- A bumper under a drone's nose that keeps branches and hands off the camera carrier behind it.
- Datum: the drone's centre; distances are to each side and ahead.
- It hangs from four round posts with M2 threads, at ±32 mm and 136.5 mm ahead, and at ±100 mm and 107 mm ahead. The screws come from below.
- The camera carrier lies at the same height and reaches 63 mm to each side and 129 mm ahead.
- When the front arms are folded, their clamp lugs hang 162 mm from the centre, 30° to either side of straight ahead.
- Knocks only; no flight load.
- 50 a year, outdoors.

The rail has to pass between the camera carrier and the folded arms, so it must be slim and follow the nose. It is one 6 × 1 mm tube of 5052-H32, an alloy that bends well, with four bends in one plane.

Its front run lies 136.5 mm ahead, which leaves 4.5 mm between its inner face and the carrier. The slanting runs stay about 9 mm inside the folded arms' lugs.

The bends have a radius of 24 mm, four times the diameter, so the thick-walled tube keeps its round section on a simple former. All four 2.2 mm screw holes lie on straight runs, where a jig can hold the tube, and pass through both walls.

The model, in build123d:

```python
"""Guard rail. x and y are from the drone's centre, with ahead toward -y; z = 0 is the height of the tube's axis."""

from build123d import *

RAIL_D = 6
RAIL_WALL = 1
RAIL_BEND = 24
RAIL = [(116.5, -62), (110.5, -98), (66.5, -136.5)]
RAIL_SCREW_X, RAIL_SCREW_ON = 32, 14
HANGING = (Align.CENTER, Align.CENTER, Align.MAX)


def both_sides(half):
    return [*half, *[(-x, *rest) for x, *rest in reversed(half)]]


def level(points, z=0):
    return [Pos(x, y, z) for x, y in points]


def bore(d, depth, places):
    """Holes that enter at each place, against its z."""
    with Locations(*places):
        Cylinder(d / 2, depth, align=HANGING, mode=Mode.SUBTRACT)


def rail_screws():
    corner, ahead = Vector(RAIL[1]), Vector(RAIL[2])
    side = corner + (ahead - corner).normalized() * RAIL_SCREW_ON
    return both_sides([(side.X, side.Y), (RAIL_SCREW_X, RAIL[2][1])])


with BuildPart() as rail:
    with BuildLine() as path:
        FilletPolyline(*both_sides(RAIL), radius=RAIL_BEND)
    with BuildSketch(Plane((*RAIL[0], 0), z_dir=Vector(RAIL[1]) - Vector(RAIL[0]))):
        Circle(RAIL_D / 2)
        Circle(RAIL_D / 2 - RAIL_WALL, mode=Mode.SUBTRACT)
    sweep(path=path.wire())
    bore(2.2, RAIL_D + 2, level(rail_screws(), RAIL_D / 2 + 1))

result = rail.part
```
